The back of a prosthetic hand takes the knocks from doors and tables. We need a hard cover half for it, in a customer's colour, 150 a year.

Datum: centre of the wrist face, x toward the little finger, y toward the palm, z up. Underneath lies a silicone skin, 52 mm wide at the wrist and 80 mm at the knuckles. The cover starts at z = 4 and ends below the knuckles, at about z = 90 on the little-finger side and 104 over the middle. A second half, 2 mm thick, closes the palm side. The two meet along both sides, between y = -8.5 and -1.5, and must come apart for service without visible screws. The skin has room to let parts give inward at z = 91 on the thumb side and at z = 84 and 16 on the other.

The on/off switch lies under the skin at x = -11.2, z = 32.5. The wearer has to find and press it by touch.

Snaps, a springy button and a curved shell in one piece would need a costly mould with slides. Printed in nylon powder, PA12 gives all three without tooling and is tough enough for knocks; paint gives the colour.

The wall is 2 mm. The upper rim rolls in to the skin at 3.5 mm radius, so nothing catches on it.

Four tongues, 8 mm wide and half the wall thick, reach under the other half. Three carry a 2.8 mm peg with a ramp toward the palm and a square catch behind. They snap in by themselves, and are pushed in through their holes to let go.

The button is a tongue in the wall, cut free on three sides by a 0.7 mm slit. Its root is thinned to 0.85 mm over 7.5 mm, so that it bends there. A raised pad with a small nub lets a finger find it. The rest of the back has a relief of three-sided facets, up to 0.4 mm deep, which stops short of the edges. Above the button, the points of four facets run over the slit and up to 0.5 mm onto the tongue. They are at most 0.1 mm deep there and lie beside the pad, on the thinned part, of which they leave 0.75 mm. Along the tongue, the deepest place is 2.8 mm from the nub's middle, and the start of the thinned part 7.5 mm. A press on the nub thus stresses it about half as much as that start, 2.8 / 7.5 x (0.85 / 0.75)² = 0.48, so they do no harm.

The model, in CadQuery:

```python
"""Back cover."""

import math
import cadquery as cq

PALM = [(0, -27.5, 28.5, -21.5, 19.5, -1.5, -1.5), (14, -30, 29, -21.5, 21, -2, -2), (35, -34.5, 32, -21, 21.5, -2, -2.5), (55, -38.5, 35.5, -20, 21.5, 0, -2.5),
        (70, -41.5, 38, -19.5, 22, 2, -2.5), (85, -43, 40, -18.5, 22, 4, -2.5), (100, -43, 41, -17.5, 21.5, 5, -2.5), (124, -42.5, 41, -17, 21, 5, -2.5)]
PALM_FULL = (2.6, 3.0, 2.3, 3.6)  # fullness of the four quarters, anticlockwise from the palm's little-finger side
COVER_Z, COVER_WALL, COVER_EDGE, COVER_ROLL = 4, 2, 1.5, 3.5  # the wrist's edge is rounded; the upper rim rolls in to the glove
BACK_RIM = [(-48, 101), (-38, 101), (-30, 102), (-19, 104), (-7, 104), (13, 99), (28, 94.5), (46, 90)]  # x, z
FRONT_RIM = [(-48, 101), (-38, 96.5), (-26, 95.5), (-15, 98.5), (-3, 101), (10, 98.5), (29, 94), (46, 90)]
SEAM = [(-3, -4), (7, -5), (26, -7.5), (43, -8.5), (63, -6.5), (83, -4), (100, -1.5), (112, 0)]  # z, y
SEAM_GAP = 0.2
SNAPS = [(-1, 3, 91), (1, 2, 84), (1, -0.5, 16)]  # side, y, z
SNAP_D, SNAP_SUNK, SNAP_RAMP, TONGUE_W, TONGUE_L = 3, 0.25, 27, 8, 3.5
TONGUES, TONGUE_IN = [*SNAPS, (-1, -3, 12)], COVER_WALL / 2 + 0.05
TONGUE_TAPER, NOSE = (0.55, 14), (6, 1.9)  # a tip's depth and angle; the first tongue's nose, its reach from the snap and how far it turns in
STAR_PITCH, STAR_X, STAR_Z, STAR_RIB, STAR_DEPTH = 7.9, -15, 35, 0.6, 0.4
PANEL_SIDE, PANEL_TOP, PANEL_FOOT = 3, 8.5, 3.5  # smooth margins round the relief
PANEL_LINE = (1.7, 0.5, 0.25)  # the fine line down each side of the relief: from the seam, width, depth
BUTTON_X, BUTTON_Z, BUTTON_R, BUTTON_L, BUTTON_SLIT = -13.5, 32.5, 4.2, 7.5, 0.7
BUTTON_PAD, BUTTON_NUB = (2.9, 3.2, 0.3), (1.3, 1.9, 1.1)  # half width, half height, rise
BUTTON_LEAF = 0.85
BASE_H = 11
SHELL_Z = (BASE_H + 0.3, 82)


def cache(function):
    """The function, with its results remembered."""
    known = {}

    def remembered(*args):
        if args not in known:
            known[args] = function(*args)
        return known[args]

    return remembered


def bisect(values, t):
    """How many of the rising values are no greater than t."""
    return sum(v <= t for v in values)


def way_along(points):
    """The way along a line of points to each of them."""
    run = [0]
    for a, b in zip(points, points[1:]):
        run.append(run[-1] + math.dist(a, b))
    return run


def sin(degrees):
    return math.sin(math.radians(degrees))


def cos(degrees):
    return math.cos(math.radians(degrees))


def polar(r, degrees, centre=(0, 0)):
    return centre[0] + r * cos(degrees), centre[1] + r * sin(degrees)


def between(rows, t):
    """The row at t (its first entry), on curves through the given rows that never overshoot them."""
    steps = [b[0] - a[0] for a, b in zip(rows, rows[1:])]
    rates = [[(v - u) / h for u, v in zip(a, b)] for a, b, h in zip(rows, rows[1:], steps)]
    slopes = [rates[0], *([2 * p * q / (p + q) if p * q > 0 else 0 for p, q in zip(a, b)] for a, b in zip(rates, rates[1:])), rates[-1]]
    k = min(max(bisect([r[0] for r in rows], t) - 1, 0), len(steps) - 1)
    s, h = (t - rows[k][0]) / steps[k], steps[k]
    return [(1 + 2 * s) * (1 - s) ** 2 * a + s * (1 - s) ** 2 * h * p + s * s * (3 - 2 * s) * b + s * s * (s - 1) * h * q for a, b, p, q in zip(rows[k], rows[k + 1], slopes[k], slopes[k + 1])]


def oval(x0, x1, y0, y1, full, count, mids=(0, 0)):
    """Points at even steps round a full oval, anticlockwise from its +Y side. mids: the Y at which it reaches x0 and x1."""
    points, centre = [], (x0 + x1) / 2
    for quarter in (1, 2, 3, 0):
        mid, power = mids[quarter in (0, 3)], 2 / (full[quarter] if isinstance(full, tuple) else full)
        turns = [90 * quarter + k / 2 for k in range(181)]
        fine = [(centre + (x1 - centre) * math.copysign(abs(round(cos(t), 12)) ** power, cos(t)), mid + ((y1 if quarter < 2 else y0) - mid) * abs(round(sin(t), 12)) ** power) for t in turns]
        run = way_along(fine)
        for k in range(count // 4):
            s = run[-1] * k / (count // 4)
            i = bisect(run, s) - 1
            points.append(tuple(a + (b - a) * (s - run[i]) / (run[i + 1] - run[i]) for a, b in zip(fine[i], fine[i + 1])))
    return points


def ring(points):
    """A smooth closed outline through points, in four arcs."""
    p, n = [cq.Vector(v) for v in points[1:] + points[:1]], len(points)
    heading = lambda i: ((p[(i + 1) % n] - p[i - 1]) * 8 - p[(i + 2) % n] + p[i - 2]) * (1 / 12)
    return cq.Wire.assembleEdges([
        cq.Edge.makeSpline((p + p)[i:i + n // 4 + 1], tangents=[heading(i), heading((i + n // 4) % n)], parameters=list(range(n // 4 + 1)), scale=False)
        for i in range(0, n, n // 4)
    ])


def lofted(sections):
    return cq.Solid.makeLoft([ring(s) for s in sections])


def palm_section(z, inset, count=40):
    _, x0, x1, y0, y1, *mids = between(PALM, z)
    return oval(x0 + inset, x1 - inset, y0 + inset, y1 - inset, PALM_FULL, count, mids)


@cache
def palm_body(inset, z0=0, z1=108):
    """The palm from z0 to z1, so far inside the cover's outside."""
    return lofted([[(x, y, z) for x, y in palm_section(z, inset)] for z in (z0 + (z1 - z0) * k / 9 for k in range(10))])


def above(lines, top=135):
    """All that lies over a surface through lines that run across the hand."""
    outlines = []
    for line in lines:
        corners = [cq.Vector(p) for p in (line[-1], (*line[-1][:2], top), (*line[0][:2], top), line[0])]
        curve = cq.Edge.makeSpline([cq.Vector(p) for p in line], parameters=[p[0] for p in line])
        outlines.append(cq.Wire.assembleEdges([curve, *(cq.Edge.makeLine(a, b) for a, b in zip(corners, corners[1:]))]))
    return cq.Solid.makeLoft(outlines)


def slab(x0, x1, y0, y1, z0, z1):
    return cq.Solid.makeBox(x1 - x0, y1 - y0, z1 - z0, cq.Vector(x0, y0, z0))


def seam_side():
    """All that lies before the seam, and its gap."""
    return (
        cq.Workplane("YZ", origin=(-60, 0, 0))
        .spline([(y - SEAM_GAP / 2, z) for z, y in SEAM])
        .lineTo(40, SEAM[-1][0])
        .lineTo(40, SEAM[0][0])
        .close()
        .extrude(120)
        .val()
    )


def cover_tube():
    """Its upper rim passes from the back's line to the palm's along the sides."""
    rims = [[(x, y, (1 - share) * between(BACK_RIM, x)[1] + share * between(FRONT_RIM, x)[1]) for x in range(-48, 47, 4)] for y, share in ((-30, 0), (-18, 0), (-6, 0.1), (6, 0.6), (18, 1), (30, 1))]
    return (
        cq.Workplane(obj=palm_body(0, COVER_Z))
        .cut(above(rims))
        .edges()
        .filter(lambda e: e.BoundingBox().zmin > SHELL_Z[1])
        .fillet(COVER_ROLL)
        .faces("<Z")
        .edges()
        .fillet(COVER_EDGE)
        .cut(palm_body(COVER_WALL))
    )


def on_side(side, y, z, inset):
    """On the palm's side, so far inside the cover's outside: X toward the palm, Z outward."""
    at = lambda y, z: cq.Vector(*min((p for p in palm_section(z, inset, 720) if p[0] * side > 0), key=lambda p: abs(p[1] - y)), z)
    forward, up = at(y + 2, z) - at(y - 2, z), at(y, z + 3) - at(y, z - 3)
    return cq.Location(cq.Plane(at(y, z), forward, forward.cross(up) * side))


def tongue(side, y, z, reach):
    """The back cover's tongues lie in half the palm cover's wall."""
    half = TONGUE_W / 2
    return palm_body(TONGUE_IN).intersect(slab(*sorted((20 * side, 50 * side)), -12, y + reach, z - half, z + half))


def tapered_tongues():
    deep, angle = TONGUE_TAPER
    tilt = cq.Location((0, 0, -deep), (0, 1, 0), angle)
    tips = [slab(-3.5, 2, -TONGUE_W, TONGUE_W, 0, 3).moved(on_side(side, y + TONGUE_L, z, TONGUE_IN) * tilt) for side, y, z in TONGUES[1:]]
    return [tongue(*TONGUES[0], 2), *(tongue(*at, TONGUE_L).cut(tip) for at, tip in zip(TONGUES[1:], tips))]


def tongue_nose():
    """The palm cover curls in before the first snap; this ramp leads the tongue under its edge."""
    reach, deep = NOSE
    nose = (
        cq.Workplane("XZ", origin=(0, TONGUE_W / 2 - 0.1, 0))
        .polyline([(1.7, -0.1), (reach, -deep), (reach, -deep - 0.7), (1, -1.1), (0, -0.6)])
        .close()
        .extrude(TONGUE_W - 0.2)
    )
    return nose.val().moved(on_side(*SNAPS[0], TONGUE_IN))


def snap_barbs():
    """Pegs with a ramp toward the palm and a square catch behind; they are pushed in through their holes to let go."""
    barbs = []
    for side, y, z in SNAPS:
        peg = cq.Solid.makeCylinder((SNAP_D - 0.2) / 2, 25, cq.Vector(25 * side, y, z), cq.Vector(side, 0, 0))
        x = min((p for p in palm_section(z, SNAP_SUNK, 720) if p[0] * side > 0), key=lambda p: abs(p[1] - y))[0]
        ramp = slab(*sorted((0, 5 * side)), -4, 4, -4, 4).moved(cq.Location((x, y - 0.2, z), (0, 0, 1), side * SNAP_RAMP))
        barbs.append(palm_body(SNAP_SUNK).intersect(peg.cut(ramp)))
    return barbs


@cache
def back_line(z):
    """The back of the cover at a height, as rows: way along it from STAR_X, x, y."""
    line = palm_section(z, 0, 240)[60:181]
    run = way_along(line)
    zero = between([(p[0], s) for p, s in zip(line[10:-10], run[10:-10])], STAR_X)[1]
    return [(s - zero, *p) for s, p in zip(run, line)]


def on_back(s, z, lift=0.0):
    """The point s along the back of the cover at height z, lifted off it."""
    def at(level):
        line = back_line(level)
        i = min(max(bisect(line, (s,)), 1), len(line) - 1)
        a, b = cq.Vector(*line[i - 1][1:], level), cq.Vector(*line[i][1:], level)
        along = (b - a).normalized()
        return a + along * (s - line[i - 1][0]) + along.cross(cq.Vector(0, 0, 1)) * lift
    low = 2 * math.floor(z / 2)
    return at(low) + (at(low + 2) - at(low)) * ((z - low) / 2)


def in_panel(s, z):
    """The nearest place inside the relief's smooth margins."""
    z = max(z, COVER_Z + PANEL_FOOT)
    level = 2 * round(z / 2)
    behind = [row[0] for row in back_line(level) if row[2] < between(SEAM, level)[1]]
    s = min(max(s, behind[0] + PANEL_SIDE), behind[-1] - PANEL_SIDE)
    return s, min(z, between(BACK_RIM, on_back(s, z).x)[1] - PANEL_TOP)


def star_pits():
    """Hemp-leaf relief: each triangle of the lattice holds three sunken three-sided facets."""
    pits, rise, lift, root = [], STAR_PITCH * sin(60), 0.14, BUTTON_X - BUTTON_L - STAR_X
    inner = STAR_PITCH / 2 * sin(15) / cos(15)
    size = (inner - STAR_RIB / 2) / inner * (1 + lift / STAR_DEPTH)
    for row in range(-5, 10):
        for k in range(-12, 17):
            up = (k + row) % 2
            centre = (k * STAR_PITCH / 2, STAR_Z + rise * (row + (1 / 3 if up else 2 / 3)))
            for turn in (0, 120, 240):
                facing = turn + (-90 if up else 90)
                deepest = polar(rise / 3 - inner, facing, centre)
                corners = [centre, *(polar(rise * 2 / 3, facing + t, centre) for t in (-60, 60))]
                a, b, c = [in_panel(*(d + (v - d) * size for v, d in zip(p, deepest))) for p in corners]
                before_button = deepest[0] < root and abs(deepest[1] - BUTTON_Z) < BUTTON_R + 1
                if before_button:  # the relief ends where the button's thin leaf begins
                    a, b, c = [(min(s, root), z) for s, z in (a, b, c)]
                area = ((b[0] - a[0]) * (c[1] - a[1]) - (b[1] - a[1]) * (c[0] - a[0])) / 2
                if area < 2.5:
                    continue
                if area < 7:
                    deepest = [sum(v) / 3 for v in zip(a, b, c)]
                rim, tip = [on_back(*p, lift) for p in (a, b, c)], on_back(*deepest, -STAR_DEPTH * min(area / 7, 1))
                if before_button or math.hypot(tip.x - min(max(tip.x, BUTTON_X - BUTTON_L), BUTTON_X), tip.z - BUTTON_Z) > BUTTON_R + 1:
                    peak = on_back(*deepest, 1.5)
                    facets = [cq.Face.makeFromWires(cq.Wire.makePolygon([p, q, end], close=True)) for p, q in zip(rim, rim[1:] + rim[:1]) for end in (tip, peak)]
                    pits.append(cq.Solid.makeSolid(cq.Shell.makeShell(facets)))
    return pits


def panel_lines():
    (inside, width, depth), lines = PANEL_LINE, []
    for side in (-1, 1):
        sections = []
        for z in range(8, 94 if side < 0 else 84, 6):
            seam = between(SEAM, z)[1]
            s, _, y = min((row for row in back_line(z) if row[1] * side > 0), key=lambda row: abs(row[2] - seam))
            s += side * (seam - y - inside)
            sections.append(cq.Wire.makePolygon([on_back(s - width, z, depth), on_back(s, z, -depth), on_back(s + width, z, depth)], close=True))
        lines.append(cq.Solid.makeLoft(sections))
    return lines


def button_relief():
    """A low oval pad with an upright nub, by which a finger finds and presses the button."""
    centre = on_back(BUTTON_X - STAR_X, BUTTON_Z)
    face = cq.Plane(centre, cq.Vector(0, 0, 1), on_back(BUTTON_X - STAR_X, BUTTON_Z, 1) - centre)
    nub = (
        cq.Workplane("XY", origin=(0, 0, BUTTON_PAD[2]))
        .slot2D(2 * BUTTON_NUB[1], 2 * BUTTON_NUB[0])
        .extrude(BUTTON_NUB[2] - BUTTON_PAD[2])
    )
    relief = (
        cq.Workplane("XY", origin=(0, 0, -0.6))
        .ellipse(BUTTON_PAD[1], BUTTON_PAD[0])
        .extrude(0.6 + BUTTON_PAD[2])
        .union(nub)
        .faces(">Z")
        .edges()
        .fillet(0.7)
    )
    return relief.val().moved(cq.Location(face))


def button_slit():
    """The button is a tongue, slit on three sides."""
    outer, inner = BUTTON_R + BUTTON_SLIT / 2, BUTTON_R - BUTTON_SLIT / 2
    return (
        cq.Workplane("XZ", origin=(BUTTON_X - BUTTON_L, -10, BUTTON_Z))
        .moveTo(0, outer)
        .lineTo(BUTTON_L, outer)
        .threePointArc((BUTTON_L + outer, 0), (BUTTON_L, -outer))
        .lineTo(0, -outer)
        .lineTo(0, -inner)
        .lineTo(BUTTON_L, -inner)
        .threePointArc((BUTTON_L + inner, 0), (BUTTON_L, inner))
        .lineTo(0, inner)
        .close()
        .extrude(15)
    )


keep = tapered_tongues() + snap_barbs()
button_hollow = palm_body(BUTTON_LEAF).intersect(slab(BUTTON_X - BUTTON_L, BUTTON_X, -30, 0, BUTTON_Z - BUTTON_R, BUTTON_Z + BUTTON_R))

result = (
    cover_tube()
    .cut(cq.Workplane(obj=seam_side().cut(*keep)))
    .cut(button_slit())
    .cut(cq.Workplane(obj=button_hollow))
    .union(cq.Workplane(obj=button_relief()))
    .union(cq.Workplane(obj=tongue_nose()))
    .cut(cq.Workplane().newObject(panel_lines()))
    .cut(cq.Workplane().newObject(star_pits()), clean=False)
)
```
